When a work table is rolled out of its machine, its swing drive loses the motor's brake. This pawl must then stop a wheel by itself, with no power and no hand on it.

Datum is the wheel's axis, seen from above, x right, y back. The wheel has 30 teeth of module 1.5, tip radius 24 mm, and the load turns it anticlockwise with 0.22 N m. The pawl mounts on a post whose front face is at y = 79, from x = -59 to -49, with two M3 threads at x = -55, one level with the middle of the wheel's teeth and one 10 mm higher. A wheel of 82.5 mm radius turns about the same axis, 13 mm above the lower thread's level.

With the table docked, a fixed 4 mm pin stands at (-27.6, 55.1) and must keep the pawl off the teeth. Rolling out moves the table toward +y. The driving pinion leaves mesh after 3.2 mm, and the pawl must be in by then. High vacuum, no oil. Two a year.

A pivoted pawl would need a bearing and a return spring. One leaf does all three jobs: 0.8 mm phosphor bronze in spring temper, 10 mm wide, laser cut and bent once.

From the post it turns 45 degrees toward the wheel and runs 76 mm, so its end meets a tooth as a strut. The tooth pushes with 0.22 / 0.0225 = 10 N, and the leaf buckles at about π² × 46,900 / (0.7 × 76)² = 164 N.

The 45 degrees is its docked position, lying against the pin. Before fitting, the bend is set about 5 degrees tighter. The pin, 30 mm along, then pushes it back 2.6 mm, which takes about 14 N and gives some 380 MPa at the bend. As the table rolls out, the pin recedes and the end springs in. That timing has to be tried on the machine.

A tab 8 mm wide rises beside the root for the second M3 screw, so that the leaf can't turn on the first.

The model, in build123d:

```python
"""Parking pawl. With the table docked, the fixed pin holds it off the wheel. As the table rolls out, its end springs into the teeth before the pinion leaves them, and holds the load.

The origin is on the left edge of the post's front face, level with the lower thread: x runs right, y up, and z forward from the post, toward the wheel."""

from build123d import *

PAWL_POST = (10, 26)
PAWL_T, PAWL_W, PAWL_L, PAWL_ANGLE, PAWL_SCREWS = 0.8, 10, 76, 45, [(4, 0), (4, 10)]
CLEAR = {2: 2.4, 3: 3.4, 4: 4.5, 5: 5.5, 6: 6.6, 8: 9, 12: 13}
HIGH = (Align.CENTER, Align.CENTER, Align.MAX)


def holes(plane, points, d, depth, lead=0):
    """Holes from the plane inward, with a lead-in chamfer."""
    with Locations(plane), Locations(*points):
        Cylinder(d / 2, depth, align=HIGH, mode=Mode.SUBTRACT)
        if lead:
            Cone(d / 2, d / 2 + lead, lead, align=HIGH, mode=Mode.SUBTRACT)


def legs_of(strip):
    """A strip is (thickness, inner radius, flat lengths, angles between them); it starts on z = 0 along +X. Gives each flat's underside, from its start."""
    t, radius, lengths, angles = strip
    at, planes = Location(), []
    for length, angle in zip(lengths, (*angles, 0)):
        planes.append(Plane(at))
        centre = radius + t if angle > 0 else -radius
        at = at * Pos(length, 0, centre) * Rot(0, -angle, 0) * Pos(0, 0, -centre)
    return planes


def fold(strip, width):
    """Adds the flats and bends of a strip, centred on y = 0."""
    t, radius, lengths, angles = strip
    for plane, length, angle in zip(legs_of(strip), lengths, (*angles, 0)):
        with Locations(plane):
            Box(length, width, t, align=(Align.MIN, Align.CENTER, Align.MIN))
        if angle:
            end = Face.make_rect(width, t, Plane(plane.from_local_coords((length, 0, t / 2)), plane.y_dir, plane.x_dir))
            centre = plane.from_local_coords((length, 0, radius + t if angle > 0 else -radius))
            revolve(end, Axis(centre, plane.y_dir * (-1 if angle > 0 else 1)), abs(angle))


PAWL = (PAWL_T, 2 * PAWL_T, (PAWL_POST[0] + 0.5, PAWL_L), (PAWL_ANGLE,))

with BuildPart() as pawl:
    fold(PAWL, PAWL_W)
    Box(2 * PAWL_SCREWS[1][0], PAWL_SCREWS[1][1] + PAWL_W / 2, PAWL_T, align=Align.MIN)
    holes(Plane.XY.offset(PAWL_T), PAWL_SCREWS, CLEAR[3], PAWL_T)

result = pawl.part
```
